Inside a robot's wrist, a hollow shaft takes the drive of the bend axis from a plug-in tube to a mitre gear, while a 15 mm shaft for the next axis turns inside it. All places are measured back from the apex of the gears. A sleeve presses onto the shaft's front end from 5 to 17 mm; the gear, bored 25, sits from 19 to 42 mm and is locked by a set screw at 35. A 25 x 47 x 12 ball bearing lies at 61 to 73 mm, needles for a 25 mm track at 133 to 145, and a 25 mm shaft seal at 146 to 153.

The tube's internal spline (module 0.5, 46 teeth, 25° flanks) starts at 167.5 mm and is 22 mm long. An 18 x 12 needle cup for the inner shaft sits inside the rear end, at 176 to 188. The shaft peaks at 11.3 N m and turns at about 3,000 rpm in grease. Yearly need: 1,200.

The needles have no inner ring, so the shaft itself is their track. That calls for 100Cr6, turned, then induction-hardened on the land under needles and seal, and ground there and on the front journal.

The diameters follow the order of fitting. The spline is 24 mm over its tips, so it clears the needles by 0.5 mm all round, and a 2 mm cone leads needles and seal up onto the 25 mm land. The seal's free lip is about 1 mm smaller than the land, so bare teeth would scrape it: a smooth fitting sleeve, at most 0.3 mm thick, must cover them on the way through, and is then drawn off at the rear. A 29 mm collar, from 73 to 75 mm, stops the ball bearing. The 27 mm land behind it would be too low for that: it stands 1 mm high, which the rounded corner of the bearing's ring can take up whole, and bearing tables ask for at least 28.2 mm. The land itself can't grow, as it turns inside a hollow shaft bored 29 mm; that one ends at 76 mm, 1 mm short of the collar. The front journal, 25.011 mm, takes bearing, gear and sleeve.

A 17 mm bore clears the inner shaft by 1 mm all round, and opens to 18 mm at the rear for the needle cup. There the wall under the spline is down to 1.9 mm; 11.3 N m still makes only about 10 MPa of shear. Under the gear the wall is 4 mm, too thin for the usual keyway, so the gear sits tight on its journal and its set screw bears on a flat 0.6 mm deep.

CAD program (CadQuery, mm):

```python
"""A5 quill. z = 0 is its rear end, 188 behind the apex of the gears; z runs toward the apex."""

import math
import cadquery as cq

SPLINE_MODULE, SPLINE_TEETH, SPLINE_LONG, SPLINE_RELIEF = 0.5, 46, 22, 6
SPLINE_ANGLE = 25  # the steepest hob, in place of the 30 degrees of DIN 5480
LEAD_IN = 0.5
LOCK_SCREW, GEAR_LOCK, FLAT_DEEP = 4, 35, 0.6  # the set screw of each gear and pulley, its distance from a gear's apex, and its flat on a tube
NEEDLES = (12, 18, 12)  # drawn cup
A4_BEARING_SUNK = 4
A4_CASE_X = 540
A4_OUT_X = A4_CASE_X + 38
A5_CROSS_X = 635


def polar(r, angle):
    return r * math.cos(math.radians(angle)), r * math.sin(math.radians(angle))


def spline_room():
    """What the hob takes away round the teeth, whose involute flanks are arcs through three points."""
    m, angle = SPLINE_MODULE, math.radians(SPLINE_ANGLE)
    pitch, involute = m * SPLINE_TEETH / 2, lambda a: math.tan(a) - a
    root, tip, step = pitch - 1.25 * m, pitch + m, 360 / SPLINE_TEETH

    def half(r):
        return math.degrees(math.pi * m / 2 / (2 * pitch) + involute(angle) - involute(math.acos(pitch * math.cos(angle) / r)))

    room = cq.Workplane("XY").circle(tip + 1).moveTo(*polar(root, -half(root)))
    for k in range(SPLINE_TEETH):
        a = k * step
        room = (
            room.threePointArc(polar(pitch, a - half(pitch)), polar(tip, a - half(tip)))
            .threePointArc(polar(tip, a), polar(tip, a + half(tip)))
            .threePointArc(polar(pitch, a + half(pitch)), polar(root, a + half(root)))
            .threePointArc(polar(root, a + step / 2), polar(root, a + step - half(root)))
        )
    return room.close().extrude(SPLINE_LONG)


TUBE_JOURNAL = 25.011
QUILL_X = 447
QUILL_BEARING_X = A4_OUT_X - A4_BEARING_SUNK - 12
COLLAR_D, COLLAR_LONG = 29, 2  # it stops the ball bearing, whose tables ask for 28.2 or more, and ends 1 short of the hollow shaft behind it
NOSE_X = 630

bore_r = 17 / 2
seat_r, seat_deep = NEEDLES[1] / 2, NEEDLES[2]
tip_r = SPLINE_MODULE * (SPLINE_TEETH + 2) / 2
journal_r = TUBE_JOURNAL / 2
bearing_z = QUILL_BEARING_X - QUILL_X
collar_z = bearing_z - COLLAR_LONG
long = NOSE_X - QUILL_X

# The shaft, with a lead-in at both ends and the needles' seat at z = 0
quill = (
    cq.Workplane("XZ")
    .polyline([
        (seat_r + LEAD_IN, 0), (tip_r - LEAD_IN, 0), (tip_r, LEAD_IN), (tip_r, 31),
        (25 / 2, 31 + 2), (25 / 2, 58),
        (27 / 2, 58), (27 / 2, collar_z),
        (COLLAR_D / 2, collar_z), (COLLAR_D / 2, bearing_z),
        (journal_r, bearing_z), (journal_r, long - LEAD_IN), (journal_r - LEAD_IN, long),
        (bore_r, long), (bore_r, seat_deep), (seat_r, seat_deep), (seat_r, LEAD_IN),
    ])
    .close()
    .revolve()
)

# The relief behind the spline
relief_d = SPLINE_MODULE * (SPLINE_TEETH - 3)
relief = (
    cq.Workplane("XY", origin=(0, 0, SPLINE_LONG))
    .circle(relief_d / 2 + 4)
    .circle(relief_d / 2)
    .extrude(SPLINE_RELIEF)
)

# The flat for the gear's set screw
flat = (
    cq.Workplane("YZ", origin=(journal_r - FLAT_DEEP, 0, A5_CROSS_X - GEAR_LOCK - QUILL_X))
    .slot2D(12 + LOCK_SCREW + 1, LOCK_SCREW + 1)
    .extrude(FLAT_DEEP + 0.5)
)

result = quill.cut(relief).cut(spline_room()).cut(flat)
```
